A vertical thruster works in a duct through the right half of a flooding wing, and this part forms the duct. Its axis runs along y at x 361, z 373; the skins, 1.0 thick, lie about 50 either side of the chord plane y = 0, with holes of 74 in the back and 89.8 in the belly.

The thruster goes in from the belly. It is 85.4 across its lugs, has a 72 bore, and its end face must rest at y -28. Two 2.9 mm tapping screws, 39.5 either side of the axis along x, reach 11 beyond that face. Thrust is at most 50 N, either way. The thruster's 4.2 mm cable leaves inboard at y 26, z 373, and a servo conduit of 7 diameter passes along x at y 0, z 314 and needs support. Sea water; 40 a year.

The thruster's end face asks for a stop, so the duct is stepped: 87 mm bore from the belly, 73 mm above a shoulder at y -28. The larger bore leaves 0.8 mm round the thruster's lugs; the smaller nearly continues its 72 mm bore.

PA12 powder printing makes the tube, screw bosses and conduit eye in one piece and trims both ends to the wing's curve, without tooling.

Walls are 1.2 mm. Towards each skin they thicken to 3 mm, which gives a face to bond. A 1.2 mm spigot continues into the belly hole and centres the liner there. Two 7 mm bosses behind the shoulder have 2.3 mm pilots, 12 mm deep, for the 11 mm of screw. Fifty newtons shared by two screws is 25 N each.

An eye bored 7.3 mm takes the conduit with room for adhesive, and an 8 mm hole passes the cable.

The part in CadQuery (millimetres):

```python
"""Right duct liner."""

import math
import cadquery as cq

RIGHT, LEFT = 1, -1
SIDES = (RIGHT, LEFT)
GLUE = 0.12  # bond line
TIP_X = 908
LE_ROOT, LE_TIP = 643, 338
TE_ROOT, TE_TIP = 51, 45
THICKNESS, CREST = 0.21, 0.3
TE_LAND = 1  # keeps the skins apart: the wing floods and drains along its trailing edge
SKIN = 1.0
LINING = SKIN + GLUE
GROMMET_HOLE = 8
CONDUIT_D = 7
DUCT_CABLE = (26, 373)
SERVO_CABLE = (0, 314)
DUCT_THRUSTER = (361, -1, 373)
DUCT_D, DUCT_BELLY_D = 73, 87
NOZZLE_L = 27
LUG_R = 39.5
PILOT = {2.2: 1.7, 2.9: 2.3}


def leading(x):
    return LE_ROOT + (LE_TIP - LE_ROOT) * abs(x) / TIP_X


def trailing(x):
    return TE_ROOT + (TE_TIP - TE_ROOT) * abs(x) / TIP_X


def chord_point(x, share):
    return leading(x) - share * (leading(x) - trailing(x))


def crown(x, z):
    """Height over the chord plane behind the crest; ahead of it, the level to which the flank climbs."""
    chord = leading(x) - trailing(x)
    u = max((leading(x) - z) / chord, CREST)
    height = 5 * THICKNESS * chord * (0.2969 * u ** 0.5 - 0.126 * u - 0.3516 * u ** 2 + 0.2843 * u ** 3 - 0.1015 * u ** 4)
    return height + TE_LAND * ((u - CREST) / (1 - CREST)) ** 2


def flank(u):
    """Share of the crown's height, from the outline (u = 0) to the shoulder (u = 1)."""
    return (1 - max(1 - u, 0) ** 2.33) ** 0.5 if u else 0


def row_points(x):
    z0, z1 = leading(x), chord_point(x, CREST)
    plan = [(z0 + (z1 - z0) * u, u) for u in (0, 0.012, 0.05, 0.12, 0.22, 0.35, 0.5, 0.66, 0.83, 1)]
    width, run, count = z0 - z1, z1 - trailing(x), 10
    start = 0.16 * width * count / run
    for t in (k / count for k in range(1, count + 1)):
        aft = run * (start * t + (1 - start) * t * t * (0.25 + 1.75 * t - t * t))
        plan.append((z1 - aft, 1 + aft / width))
    return [cq.Vector(x, crown(x, z) * flank(u), z) for z, u in plan]


def aerofoil(x, depth):
    """The belly's row of points at x, moved depth under the surface."""
    here, after = row_points(x), row_points(x + 1)
    out = []
    for j, p in enumerate(here):
        steps = [b - a for a, b in zip(here[j - 1:j + 1], here[j:j + 2])] if j else [cq.Vector(0, 1, 0)]
        slope = sum((s * (1 / s.Length ** 2) for s in steps), cq.Vector(0, 0, 0))
        normal = (after[j] - p).cross(slope).normalized()
        q = p - cq.Vector(0, normal.y, normal.z) * (depth / (1 - normal.x ** 2))
        out.append(cq.Vector(x, max(q.y, 0.2) if j else 0, q.z if j < len(here) - 1 else p.z))
    return out


def curve(points):
    ends = [cq.Vector(0, points[1].y, 0), points[-1] * 1.5 - points[-2] * 2 + points[-3] * 0.5]
    return cq.Edge.makeSpline(points, tangents=ends, parameters=[float(k) for k in range(len(points))], scale=False)


def wing_section(x, depth):
    belly = aerofoil(x, depth)
    back = [cq.Vector(p.x, -p.y, p.z) for p in belly]
    return cq.Wire.assembleEdges([curve(back), cq.Edge.makeLine(back[-1], belly[-1]), curve(belly)])


def wing_body(x0, x1, depth):
    return cq.Workplane(obj=cq.Solid.makeLoft([wing_section(x, depth) for x in (x0, x1)], True))


def rod(plane, d, start, end):
    """A cylinder along the plane's normal."""
    return cq.Workplane(plane).workplane(offset=start).circle(d / 2).extrude(end - start)


def along_x(y, z):
    return cq.Plane(origin=(0, y, z), xDir=(0, 1, 0), normal=(1, 0, 0))


def along_y(x, z):
    return cq.Plane(origin=(x, 0, z), xDir=(1, 0, 0), normal=(0, 1, 0))


def make_right_duct_liner():
    """The thruster comes in from the belly, and is screwed to the shoulder."""
    x, y, z = DUCT_THRUSTER
    step, small, large = y - NOZZLE_L, DUCT_D / 2, DUCT_BELLY_D / 2
    duct = along_y(x, z)

    wall = (
        cq.Workplane("XY", origin=(x, 0, z))
        .polyline([
            (small, -60), (small + 3, -60), (small + 3, -44), (small + 1.2, -41),
            (small + 1.2, step - 2), (large + 1.2, step - 2), (large + 1.2, 40), (large + 3, 43),
            (large + 3, 60), (large, 60), (large, step), (small, step),
        ])
        .close()
        .revolve(360, (0, 0, 0), (0, 1, 0))
    )
    # spigot in the lower skin
    spigot = (
        rod(duct, 2 * large + 2.4, 41, 60)
        .cut(rod(duct, 2 * large, 0, 60))
        .intersect(wing_body(x - 55, x + 55, 0))
    )
    # eye for the servo's conduit
    eye_z = SERVO_CABLE[1] - 5
    eye = (
        cq.Workplane("XY", origin=(x - 10, -5, eye_z))
        .box(20, 10, z - large + 0.5 - eye_z, centered=False)
        .cut(rod(duct, 2 * large + 1, -6, 6))
    )
    lugs = (
        cq.Workplane(duct)
        .workplane(offset=step - 13)
        .pushPoints([(s * (LUG_R + 0.6), 0) for s in SIDES])
        .circle(7 / 2)
        .extrude(12)
    )
    pilots = (
        cq.Workplane(duct)
        .workplane(offset=step - 12)
        .pushPoints([(s * LUG_R, 0) for s in SIDES])
        .circle(PILOT[2.9] / 2)
        .extrude(12)
    )
    return (
        wall.intersect(wing_body(x - 55, x + 55, LINING))
        .union(spigot)
        .union(eye)
        .cut(rod(along_x(*SERVO_CABLE), CONDUIT_D + 0.3, 0, TIP_X))
        .union(lugs)
        .cut(pilots)
        .cut(rod(along_x(*DUCT_CABLE), GROMMET_HOLE, 0, x))
    )


result = make_right_duct_liner()
```
